Liquid waste is poured from a bench vacuum vessel through a hole low in one end. This part closes it.

- The hole is 14 mm in diameter through a 6.5 mm plastic wall, countersunk to 15 mm at the outer face.
- Its centre at that face is 22 mm above the bench. Its axis slopes 33° downward going outward.
- The part must come straight out by hand without touching the bench.
- Seal against liquid, and against 53 kPa of vacuum in use and 95 kPa at worst.
- Push in with no more than 40 N.
- If the vessel is put under pressure by mistake, the part must let go before the vessel yields, at an estimated 4.5 bar.
- Laboratories should be able to replace it from ordinary stock.
- It meets buffers, ethanol and dilute bleach at 4 to 40 °C.
- Yearly need: 1,500.

A plain rubber cone closes the hole and can still blow out, which a threaded cap would not. I use the size 0 laboratory form, 17 to 13 mm over 25 mm, so a spare is easy to find.

Pushed 15 mm in, it would measure 15.3 mm at the hole's 14 mm rim, so the rubber is squeezed by 1.3 mm and seals there. Full vacuum adds 0.095 × 154 mm² = 15 N inward. At an estimated 15 N to pull it, pressure drives it out at about 1 bar; pushed in hard and dry it holds longer, so the release needs testing.

Ten millimetres stay outside for the fingers. Drawn out 15 mm along the sloping axis, the wide end still clears the bench by 1.6 mm.

Neoprene suits the liquids. It is compression moulded, with the parting line at the wide end, away from the sealing band. Both edges are rounded by 0.8 mm.

CAD program (FreeCAD, mm):

```python
"""Drain stopper."""

import FreeCAD as App
import Part
from FreeCAD import Vector

STOPPER_TOP = 17
STOPPER_TIP = 13
STOPPER_L = 25
STOPPER_EDGE = 0.8

stopper = Part.makeCone(STOPPER_TIP / 2, STOPPER_TOP / 2, STOPPER_L)
rims = [e for e in stopper.Edges if isinstance(e.Curve, Part.Circle)]
result = stopper.makeFillet(STOPPER_EDGE, rims)

Part.show(result)
```
